First reduction in a toy car's wheel drive, where the motor's turning is led round a right angle. Heights are from the motor's axis, radii from the gear's own pin.

- It turns loose on a 2 mm steel pin, square to the motor, and rests on a post 4.8 mm across whose top is at -4.6 mm. Another gear starts at +3.55.
- Input: acetal pinion, 10 teeth, module 0.5, 20 degrees, shift +0.2, tip diameter 6.1. It points at the pin and covers radii 6.6 to 11.2. Reduction 3.2.
- Output: acetal gear, 36 teeth, module 0.5, shift -0.25, 12 mm away, at heights -1.7 to 0.7. Reduction 3. It sweeps over the input teeth.
- Torque 4.3 N mm at stall; up to 3,000 rpm; greased.
- Housing floor at -7.9 mm.
- Yearly need: 80,000.

The ratios give 32 face teeth and a 12-tooth pinion on one body. I mould it in nylon 6, which runs well against acetal, with a 2.15 mm bore on the pin.

The face teeth stand between radii 7.8 and 8.8 mm. Inside 7.5 mm the motor pinion would be rolling below its base circle, where it has no involute. Outward the teeth sharpen: their tips are 0.44 mm wide at the inner end and 0.27 at the outer. One millimetre of face is enough, since 4.3 N mm at 8.3 mm is only 0.5 N.

Their tips end at -2.15 mm, 0.45 under the large gear that passes over them. The web below is 1.3 mm thick.

The small pinion has a shift of +0.25 against undercut and runs up to 3.4 mm, 0.15 short of the next gear. The mould's gate is on the back, outside the post, so its stub doesn't rub.

The part in CadQuery (millimetres):

```python
"""Crown gear."""

from math import acos, cos, pi, radians, sin, tan
import cadquery as cq

PIN_D = 2
RUNNING_ON_PIN = 0.15
MODULE, PRESSURE, ADDENDUM, DEDENDUM, BACKLASH, SHIFT = 0.5, radians(20), 1, 1.25, 0.1, 0.25
Z_MOTOR = 10
Z_CROWN = 32
Z_SMALL = 12
CROWN_RATIO = Z_CROWN / Z_MOTOR
PINION_SHIFT = 0.2
CROWN_RING, CROWN_LEVELS = (7.8, 8.8), (-4.5, -3.2, -2.15, 3.4)  # underside, web, tooth tips, pinion's top


def polar(r, angle):
    return r * cos(angle), r * sin(angle)


def half_tooth(teeth, shift, r):
    """Half the angle that an involute tooth takes up at radius r."""
    base = MODULE * teeth / 2 * cos(PRESSURE)
    thickness = MODULE * (pi / 2 + 2 * shift * tan(PRESSURE)) - BACKLASH / 2
    slope = acos(base / max(r, base))
    return thickness / (MODULE * teeth) + tan(PRESSURE) - PRESSURE - tan(slope) + slope


def gear_outline(teeth, shift=0.0, phase=0.0, addendum=ADDENDUM):
    """Involute spur gear; the middle of a tooth lies phase pitches from +x."""
    pitch = MODULE * teeth / 2
    tip, root = pitch + MODULE * (addendum + shift), pitch - MODULE * (DEDENDUM - shift)
    start, step = max(pitch * cos(PRESSURE), root + 0.15), 2 * pi / teeth
    half = half_tooth(teeth, shift, start)
    foot = half + 0.04 / root
    outline = cq.Workplane("XY").moveTo(*polar(start, phase * step - half))
    for middle in ((k + phase) * step for k in range(teeth)):
        rise, fall = ([polar(r, middle + way * half_tooth(teeth, shift, r)) for r in (start, (start + tip) / 2, tip)] for way in (-1, 1))
        outline = (
            outline.threePointArc(rise[1], rise[2])
            .lineTo(*fall[2])
            .threePointArc(fall[1], fall[0])
            .lineTo(*polar(root, middle + foot))
            .lineTo(*polar(root, middle + step - foot))
            .lineTo(*polar(start, middle + step - half))
        )
    return outline.close()


def crown_tooth(r):
    """Section of a face-gear tooth at radius r: the rack that rolls with the motor pinion there."""
    rolling = r / CROWN_RATIO
    slope = tan(acos(MODULE * Z_MOTOR / 2 * cos(PRESSURE) / rolling))
    half = rolling * (pi / Z_MOTOR - half_tooth(Z_MOTOR, PINION_SHIFT, rolling)) - BACKLASH / 2
    foot, tip = ((half - (z + rolling) * slope, z) for z in CROWN_LEVELS[1:3])
    points = [(-foot[0], foot[1]), foot, tip, (-tip[0], tip[1])]
    return cq.Wire.makePolygon([cq.Vector(r, y, z) for y, z in points], close=True)


under, web, _, top = CROWN_LEVELS
gear = cq.Workplane("XY", origin=(0, 0, under)).circle(CROWN_RING[1] + 0.1).extrude(web - under)

tooth = cq.Workplane(obj=cq.Solid.makeLoft([crown_tooth(r) for r in CROWN_RING]))
for k in range(Z_CROWN):
    gear = gear.union(tooth.rotate((0, 0, 0), (0, 0, 1), (k + 0.5) * 360 / Z_CROWN))

pinion = gear_outline(Z_SMALL, SHIFT, 0.5).extrude(top - web).translate((0, 0, web))
gear = gear.union(pinion)
gear = gear.faces("<Z").workplane(origin=(0, 0, 0)).hole(PIN_D + RUNNING_ON_PIN)

result = gear
```
